The innermost of three nested shafts in a robot's forearm carries drive from a gear at the elbow to a bevel pinion at the wrist. Measured from its rear end:

- gear, 15 mm bore, keyed, from 2.5 to 24.5 mm, to be held endways
- 1 mm shim, then a 15 x 35 x 11 ball bearing from 25.5 to 36.5 mm
- two oil-filled bushes of 18 mm bore, at 130.5 to 148.5 and 805.5 to 823.5 mm
- bevel pinion's socket, 15 mm bore, keyed, from 945.5 to 975.5 mm; it must slide on blind

Keys are 5 x 5 x 22. The tube around the shaft has a 20 mm bore. Peak torque is 36 N m, top speed 2,050 rpm, in grease. We need 1,000 a year.

Whirling governs a shaft this thin. From middle to middle the bushes stand 675 mm apart, and an 18 mm solid steel bar on simple supports whirls at about 4,800 rpm, more than twice the running speed. The body is ground to 17.94 mm: 0.06 mm of play in the bushes and 1 mm of air in the tube.

The shaft is 973.5 mm long, which leaves 2 mm before the socket's floor. Both ends step down to 15 mm. The rear journal is 15.01 mm, to hold bearing and gear tight against the shoulder at 37.5 mm, with a circlip groove behind the gear. The front one is 14.98 mm and chamfered, so it finds and enters the socket unseen. The rear key reaches 0.5 mm into the circlip groove, so the circlip goes on with its gap over the key.

The rear shoulder alone is too low for the bearing. Its 0.5 mm chamfer leaves a flat only out to 16.94 mm, and the rounded corner of the bearing's inner ring can reach 17 mm, so the two might not meet. The shoulder therefore stands 1 mm ahead of the bearing, and a steel ring of 15 x 19 x 1 mm fills the gap: the bearing still has 1 mm of it to bear on all round, from 17 to 19 mm. The ring can't pass the bushes, so the shaft goes in first, from the front, and ring and bearing follow from the rear.

Taking only the 12 mm left under a key seat, 36 N m gives 106 MPa in shear, easy for 42CrMo4. It is turned from bright bar, the key seats are milled, and journals and body are ground last.

The model, in build123d:

```python
"""T shaft, the innermost of the three. It lies along x with its rear end, from which the brief measures, at x = 163.5."""

import math
from collections import namedtuple
from build123d import *

PLAY = 0.04
LEAD_IN = 0.5
KEY_W = 5
KEY_LENGTH = 22
KEY_SUNK = 3
BEARINGS = {"6202": (15, 35, 11), "6805": (25, 37, 7), "6006": (30, 55, 13),
            "6010": (50, 80, 16), "7009": (45, 75, 16), "6820": (100, 125, 13), "22207": (35, 72, 23)}
Circlip = namedtuple("Circlip", "groove_d groove_w thick back lug")
CIRCLIPS = {15: Circlip(14.3, 1.1, 1, 2.2, 3.6), 20: Circlip(19, 1.3, 1.2, 2.6, 4), 50: Circlip(47, 2.15, 2, 5.1, 6)}  # DIN 471
TEETH_X = {"T": 166, "B": 189, "R": 225}
STEADY_BORE = 18
STEADY_PLAY = 0.06
Shaft = namedtuple("Shaft", "d bore journal back shoulder neck front keys")
SHAFTS = {"R": Shaft(58, 38, 50, 242, 283, 905, 960, (255, 945)),
          "B": Shaft(34, 20, 30, 202, 240, 1048, 1079, (215, 1065)),
          "T": Shaft(STEADY_BORE - STEADY_PLAY, 0, 15, 163.5, 201, 1108.5, 1137, (176.5, 1123))}  # a ring, 1 thick, parts T's shoulder from its bearing
RING_FACES = {"R": SHAFTS["R"].neck + BEARINGS["6010"][2], "T": TEETH_X["T"]}  # circlips
SHAFT_OVER = 0.01
SEAL_LEAD = (3.6, 3.4)  # the cone that opens a lip seal: less across, and length


def spot(axis, u, v, h):
    return Vector(*{"X": (h, u, v), "Y": (u, h, v), "Z": (u, v, h)}[axis])


def across(axis, h):
    return Plane(spot(axis, 0, 0, h), spot(axis, 1, 0, 0), spot(axis, 0, 0, -1 if axis == "Y" else 1))


def outline(corners):
    """A sketch through corners (u, v); a third number rounds the corner, or chamfers it if negative."""
    points, ends, edges = [Vector(*c[:2]) for c in corners], [], []
    for k, (point, corner) in enumerate(zip(points, corners)):
        size = corner[2] if len(corner) > 2 else 0
        back, on = (points[k - 1] - point).normalized(), (points[(k + 1) % len(points)] - point).normalized()
        half = math.radians(back.get_angle(on)) / 2
        leg = size / math.tan(half) if size > 0 else -size
        crown = point + (back + on).normalized() * (size / math.sin(half) - size) if size > 0 else None
        ends.append((point + back * leg, crown, point + on * leg))
    for (start, crown, end), following in zip(ends, ends[1:] + ends[:1]):
        if (end - start).length > 1e-6:
            edges.append(Edge.make_line(start, end) if crown is None else Edge.make_three_point_arc(start, crown, end))
        if (following[0] - end).length > 1e-6:
            edges.append(Edge.make_line(end, following[0]))
    return Face(Wire(edges))


def oblong(u0, u1, v0, v1, corner=0):
    return outline([(u0, v0, corner), (u1, v0, corner), (u1, v1, corner), (u0, v1, corner)])


def slab(axis, sketch, h0, h1, mode=Mode.ADD):
    faces = sketch if isinstance(sketch, list) else sketch.faces()
    extrude([across(axis, h0) * face for face in faces], abs(h1 - h0), dir=spot(axis, 0, 0, h1 - h0).normalized(), mode=mode)


def pocket(axis, sketch, h0, h1):
    slab(axis, sketch, h0, h1, Mode.SUBTRACT)


def turned(axis, profile, at=(0, 0), mode=Mode.ADD):
    """Revolves a profile of (diameter, h), with corners as in outline."""
    origin, along, out = spot(axis, *at, 0), spot(axis, 0, 0, 1), spot(axis, 1, 0, 0)
    sketch = Plane(origin, out, out.cross(along)) * outline([(d / 2, *rest) for d, *rest in profile])
    revolve(sketch, Axis(origin, along), mode=mode)


def sleeve(bore, d, h0, h1, edge=0):
    """The profile of a plain ring or pin."""
    return [(bore, h0), (d, h0, -edge), (d, h1, -edge), (bore, h1)]


def key_sketch(at):
    return Pos(at, 0) * oblong(-KEY_LENGTH / 2, KEY_LENGTH / 2, -KEY_W / 2, KEY_W / 2, KEY_W / 2)


def drive_shaft(axis):
    s = SHAFTS[axis]
    step = [(s.d - SEAL_LEAD[0], s.shoulder), (s.d, s.shoulder + SEAL_LEAD[1])] if axis == "R" else [(s.d, s.shoulder, -LEAD_IN)]
    with BuildPart() as shaft:
        turned("X", [(s.bore, s.back), (s.journal + SHAFT_OVER, s.back, -LEAD_IN), (s.journal + SHAFT_OVER, s.shoulder), *step,
                     (s.d, s.neck), (s.journal - PLAY / 2, s.neck), (s.journal - PLAY / 2, s.front, -1), (s.bore, s.front)])
        pocket("Y", [key_sketch(x) for x in s.keys], s.journal / 2 - KEY_SUNK, s.d)
    return shaft.part


def ring_groove(axis, d, face, way):
    """The groove of a circlip that bears on the face at that height."""
    turned(axis, sleeve(CIRCLIPS[d].groove_d, d + 2, face, face + way * CIRCLIPS[d].groove_w), mode=Mode.SUBTRACT)


with BuildPart() as shaft:
    add(drive_shaft("T"))
    ring_groove("X", SHAFTS["T"].journal, RING_FACES["T"], -1)

result = shaft.part
```
